Design the nose structure of a racing drone: it holds the camera and anchors the battery's power plug. Datum: centreline, y aft, z from the bottom plate's top.

- Posts of 4 mm at (±14, -48.4), 20 mm tall, with a plate above.
- M2 screws come up through the bottom plate at (±12.8, -71). The plate's nose is 33.8 mm wide and ends at y -78.4.
- The camera is 20 mm wide, with two M2 threads a side, 6.4 mm apart. The upper pair sits at y -59.8, z 12.8. When level, the camera reaches 10.6 mm ahead of that pair, 8.5 behind, 5.8 above and 12.2 below; as it tilts, it dips into a window in the bottom plate. Pilots set it between level and 35° up with a key, and it must stay there.
- The plug, 15.6 x 8 mm, is centred at (0, -42.5) with its base at z 7.5. Its front face has a grip recess 10 mm wide, 4.6 high and 0.5 deep, centred at x -0.9, z 11.5. It is pushed down with 60 N and pulled up with 40 N.

400 a year, crashed regularly.

Curved cheeks, cross slots and a tie groove in one piece suit PA12 sintered in powder, which needs no tool.

The cheeks stand 20 mm apart. Each has a 2.4 mm pivot hole and, 6.4 mm below, an arc slot whose ends stop the screw at 0 and 35°. Recesses leave a 1.5 mm web under the screw heads; it flexes enough to clamp the camera, and friction keeps the angle. Sleeves with 4.4 mm bores slide down the posts, and the plate above traps them. At the nose, 3 mm holes take threaded inserts, since screws would soon strip nylon.

The plug stands on two feet, which touch it on about 10 mm²: 60 N gives 6 MPa on average. But the push lands 0.5 mm behind the feet, so their rear edges take it. On their last millimetre, 3.8 mm², that is 16 MPa, which PA12 bears. A cable tie holds its recess on a rib, where 40 N on 9 x 0.5 mm gives 9 MPa. The tie also keeps the push from tipping the plug aft, since the rib has 0.3 mm of play in the recess's height: 60 N, 1 mm behind the middle of that last millimetre, against the 2.4 mm from the tie down to the rib's lower edge, takes 25 N, and a 2.5 mm tie holds 80 N. The 2 mm wall behind the rib is only 1 mm thick at the tie's groove, and still needs a pull test.

The model, in FreeCAD:

```python
"""Camera cage."""

import FreeCAD as App
import Part
from FreeCAD import Vector
from math import cos, degrees, radians, sin, tan

M2 = 2
M2_PRINTED = 2.4
INSERT_D = 3
INSERT_DEPTH = 5.8
TIE_W = 2.5
TIE_T = 1
POST_D = 4
POST_H = 20
FRONT_POST = (14, -48.4)
NOSE_Y = -78.4
NOSE_HALF = 16.9
NOSE_SCREW = (12.8, -71)  # from below, into inserts in the camera cage
NOSE = [(7.4, NOSE_Y, 6), (10.7, -76.1, 3), (NOSE_HALF, -77.4, 3.8)]  # corners: x, y, radius
CAMERA_W = 20
CAMERA_HOLES = 6.4
PIVOT_Y = -59.8
PIVOT_Z = 12.8
TILT_MAX = 35
CHEEK_T, CHEEK_WEB, CHIN_H, CHIN_Y = 3.3, 1.5, 2.8, -73.2
CHEEK = [  # height; its front; its outer face at the front and half way back
    (0, -75.6, 16.4, 16.6),
    (3, -75.6, 15.9, 15.6),
    (6, -75.8, 15.8, 13.5),
    (9, -75, 14.9, 12.7),
    (12.5, -70.4, 13, 12.6),
    (15.5, -65.6, 12.6, 13),
    (18, -61, 12.6, 13.8),
    (POST_H, -55.8, 12.7, 14.9),
]
SLEEVE_R, SLEEVE_BORE = 3.7, POST_D + 0.4
XT_W = 15.6
XT_T = 8
XT_GRIP = 8
RECESS_X, RECESS_W, RECESS_H, RECESS_DEPTH = -0.9, 10, 4.6, 0.5  # the finger grip on each half
XT_Y, XT_Z, PLUG_TIE_Z, WALL_T, WALL_GAP = -42.5, 7.5, 11.9, 2, 0.3


def pair(point):
    """A point and its mirror image across the aircraft."""
    return [point, (-point[0], *point[1:])]


def both_sides(corners):
    """The corners of one side, front to rear, closed by those of the other."""
    return [*corners, *[(-x, y, r) for x, y, r in reversed(corners) if x]]


def rounded(corners):
    """A face through corners (x, y, radius)."""
    bends = []  # start, middle and end of the arc at each corner
    for i, (x, y, r) in enumerate(corners):
        corner = Vector(x, y, 0)
        back = (Vector(*corners[i - 1][:2], 0) - corner).normalize()
        ahead = (Vector(*corners[(i + 1) % len(corners)][:2], 0) - corner).normalize()
        half = back.getAngle(ahead) / 2
        middle = corner + (back + ahead).normalize() * (r / sin(half) - r)
        bends.append((corner + back * (r / tan(half)), middle, corner + ahead * (r / tan(half))))
    edges = []
    for (x, y, r), bend, following in zip(corners, bends, bends[1:] + bends[:1]):
        if r:
            edges.append(Part.Arc(*bend).toShape())
        edges.append(Part.LineSegment(bend[2], following[0]).toShape())
    return Part.Face(Part.Wire(edges))


def band(corners, thick):
    """The face of a strap that lies round an outline."""
    outline = rounded(corners)
    return outline.makeOffset2D(thick).cut(outline)


def tie_room(corners):
    """The groove or tunnel for a cable tie round an outline."""
    half = TIE_W / 2 + 0.25
    return band(corners, TIE_T + 0.8).translated(Vector(0, 0, -half)).extrude(Vector(0, 0, 2 * half))


def xt_outline(play=0):
    """Section of an XT60 housing, keyed by two cut corners."""
    w, t, key = XT_W / 2 + play, XT_T / 2 + play, 2.4
    return [(-w, -t, 0.5), (w - key, -t, 0.5), (w, key - t, 0.5), (w, t - key, 0.5), (w - key, t, 0.5), (-w, t, 0.5)]


PLUG_LOOP = [xt_outline()[0], *[(RECESS_X + side * (RECESS_W - 1) / 2, -XT_T / 2 - WALL_GAP - WALL_T + TIE_T, 0.5) for side in (-1, 1)], *xt_outline()[2:]]
PLUG_TIE_AT = Vector(0, XT_Y, PLUG_TIE_Z)


def lower_screw(tilt, reach=CAMERA_HOLES):
    """Where the camera's lower screws lie (y, z) at that tilt."""
    return PIVOT_Y - reach * sin(radians(tilt)), PIVOT_Z - reach * cos(radians(tilt))


inner, outer = CAMERA_W / 2, CAMERA_W / 2 + CHEEK_T
(post_x, post_y), wall_y = FRONT_POST, XT_Y - XT_T / 2 - WALL_GAP

sections = []
for z, front, nose_x, waist_x in CHEEK:  # each cheek flares into a skirt below and a sleeve behind
    round_y, sleeve = front + 0.14 * (post_y - front), (post_x + 3, post_y - 1.9)
    straight = [sleeve, FRONT_POST, (inner + 0.6, post_y), (inner, post_y - 1), (inner, (front + round_y) / 2)]
    curved = [(inner, (front + round_y) / 2), ((inner + nose_x) / 2, front), (nose_x, round_y), (waist_x, (round_y + sleeve[1]) / 2), sleeve]
    spline = Part.BSplineCurve()
    spline.interpolate(Points=[Vector(x, y, z) for x, y in curved], Parameters=[0, 1.4, 3.4, 7, 10.5])
    polyline = Part.makePolygon([Vector(x, y, z) for x, y in straight])
    sections.append(Part.Wire([*polyline.Edges, spline.toShape()]))
cheek = Part.makeLoft(sections, True, False, False, 8)
post = Vector(post_x, post_y, 0)
# The seam of the sleeve is turned into the cheek
cheek = cheek.fuse(Part.makeCylinder(SLEEVE_R, POST_H, post).rotated(post, Vector(0, 0, 1), -90))

sections = []
for x, r in ((inner + CHEEK_WEB, 2.2), (outer + 4, 3.1)):  # recess for the screw heads
    (y0, z0), (y1, z1) = lower_screw(0), lower_screw(TILT_MAX)
    recess = rounded([(PIVOT_Y + r, PIVOT_Z + 1.5 * r, r), (y0 + r, z0 - 1.3 * r, r), (y1 - 1.5 * r, z1 - 0.7 * r, r), (PIVOT_Y - 0.8 * r, PIVOT_Z + 0.7 * r, 0.3 * r)])
    recess.Placement = App.Placement(Vector(x, 0, 0), App.Rotation(Vector(1, 1, 1), 120))  # XY to YZ
    sections.append(recess.OuterWire)
cheek = cheek.cut(Part.makeLoft(sections, True))

cage = rounded(both_sides([*NOSE, (NOSE_HALF, NOSE_SCREW[1] + 0.5, 0)])).extrude(Vector(0, 0, CHIN_H))
cage = cage.makeFillet(1.2, [e for e in cage.Edges if e.BoundBox.ZMin > CHIN_H - 0.01 and e.CenterOfMass.y < NOSE_SCREW[1]])
# The gap in the chin reaches into the cheeks, whose inner faces then bound it
gap_w = CAMERA_W + 1
cage = cage.cut(Part.makeBox(gap_w, 10, 4 * CHIN_H, Vector(-gap_w / 2, CHIN_Y, -CHIN_H)))

# The XT60 stands on two feet, which take the push of plugging in. A tie holds its grip recess on a rib, which takes the pull
rib_x = RECESS_X - (RECESS_W - 1) / 2
grip_h = RECESS_H - 0.6
wall = Part.makeBox(2 * post_x, WALL_T, PLUG_TIE_Z - TIE_W / 2 - 0.25, Vector(-post_x, wall_y - WALL_T, 0))
feet = [Part.makeBox(2.6, 3.8, XT_Z, Vector(x - 1.3, wall_y, 0)) for x, in pair((XT_W / 2 - 0.6,))]
rib = Part.makeBox(RECESS_W - 1, WALL_T, PLUG_TIE_Z + TIE_W, Vector(rib_x, wall_y - WALL_T, 0))
grip = Part.makeBox(RECESS_W - 1, WALL_GAP + RECESS_DEPTH, grip_h, Vector(rib_x, wall_y, XT_Z + XT_GRIP / 2 - grip_h / 2))
cage = cage.multiFuse([cheek, cheek.mirror(Vector(0, 0, 0), Vector(1, 0, 0)), wall, *feet, rib, grip])

cage = cage.cut(tie_room(PLUG_LOOP).translated(PLUG_TIE_AT))
for x, y in pair(FRONT_POST):
    cage = cage.cut(Part.makeCylinder(SLEEVE_BORE / 2, POST_H + 2, Vector(x, y, -1)))
for x, y in pair(NOSE_SCREW):
    cage = cage.cut(Part.makeCylinder(INSERT_D / 2, INSERT_DEPTH, Vector(x, y, 0)))

# pivot hole, and the slot whose ends stop the tilt
pivot = Vector(-outer, PIVOT_Y, PIVOT_Z)
cage = cage.cut(Part.makeCylinder(M2_PRINTED / 2, 2 * outer, pivot, Vector(1, 0, 0)))
play = degrees((M2_PRINTED - M2) / 2 / CAMERA_HOLES)
first, last, r = play, TILT_MAX - play, M2_PRINTED / 2


def swing(tilt, reach=CAMERA_HOLES):
    """A point at that tilt and distance from the pivot."""
    return Vector(-outer, *lower_screw(tilt, reach))


far, near = CAMERA_HOLES + r, CAMERA_HOLES - r
first_tip = swing(first) + swing(first - 90, r) - pivot
last_tip = swing(last) + swing(last + 90, r) - pivot
slot = Part.Wire([
    Part.Arc(swing(first, far), swing(TILT_MAX / 2, far), swing(last, far)).toShape(),
    Part.Arc(swing(last, far), last_tip, swing(last, near)).toShape(),
    Part.Arc(swing(last, near), swing(TILT_MAX / 2, near), swing(first, near)).toShape(),
    Part.Arc(swing(first, near), first_tip, swing(first, far)).toShape(),
])
cage = cage.cut(Part.Face(slot).extrude(Vector(2 * outer, 0, 0)))

result = cage.removeSplitter()
Part.show(result)
```
